Rods in a table football game are slammed from side to side. This piece sits on the rod at each end of a row of figures and softens the stop.

- Rod: 12.7 mm chromed steel. The piece is pushed on from the rod's end by hand, and should then stay where it is put while the rod moves.
- Inward it rests on a flat washer, 24 mm across. Outward it strikes a plastic bearing flange, 31 mm across, whose bore opens to 15.1 mm at the struck face.
- The row with the least room has 126 mm free between washers and flanges, both ends together, and must keep at least 90 mm of travel.
- Blows of up to 200 N, thousands of times.

Sixteen go on each table: 320,000 a year, for dry rooms.

Travel limits the length: 126 mm less two bumpers must leave 90, so each may be 18 mm at most. I make it 15 mm, which keeps 96 mm.

Natural rubber takes repeated blows well and is moulded in one piece. The end face that strikes the flange is 21 mm across. Around the 15.1 mm mouth of the bearing's bore, about 167 mm² of it bears, so 200 N presses on it with 1.2 MPa.

The outside has three ribs, 24 mm at the crests and 21 mm between them. The crests match the washer and stay inside the bearing's flange.

The bore is 12.4 mm, 0.3 mm under the rod, which is enough to hold the bumper in place without glue and still lets it be pushed on by hand. At the end that goes on first, the bore flares to 13.5 mm over 2 mm, so the rubber starts over the tube without catching.

The part in FreeCAD (millimetres):

```python
"""Bumper."""

import FreeCAD as App
import Part
from FreeCAD import Vector

ROD_D = 12.7
BUMPER_D = 24
BUMPER_L = 15
BUMPER_BORE = ROD_D - 0.3
MOUTH_D = 13.5
MOUTH_L = 2


def turned(*points):
    """A solid of revolution about Z through (radius, height) points."""
    outline = [Vector(r, 0, z) for r, z in points]
    profile = Part.Face(Part.makePolygon(outline + outline[:1]))
    return profile.revolve(Vector(0, 0, 0), Vector(0, 0, 1), 360)


def rod_bore(d, length):
    """A tight bore whose flared mouth leads the rod in."""
    return turned((0, 0), (MOUTH_D / 2, 0), (d / 2, MOUTH_L), (d / 2, length), (0, length))


crest, rib = BUMPER_D / 2, BUMPER_L / 3
ribs = [(crest - dip, (k + at) * rib) for k in range(3) for dip, at in ((1.5, 0), (0, 0.3), (0, 0.7))]
bumper = turned((0, 0), *ribs, (crest - 1.5, BUMPER_L), (0, BUMPER_L)).cut(rod_bore(BUMPER_BORE, BUMPER_L))

result = bumper
Part.show(result)
```
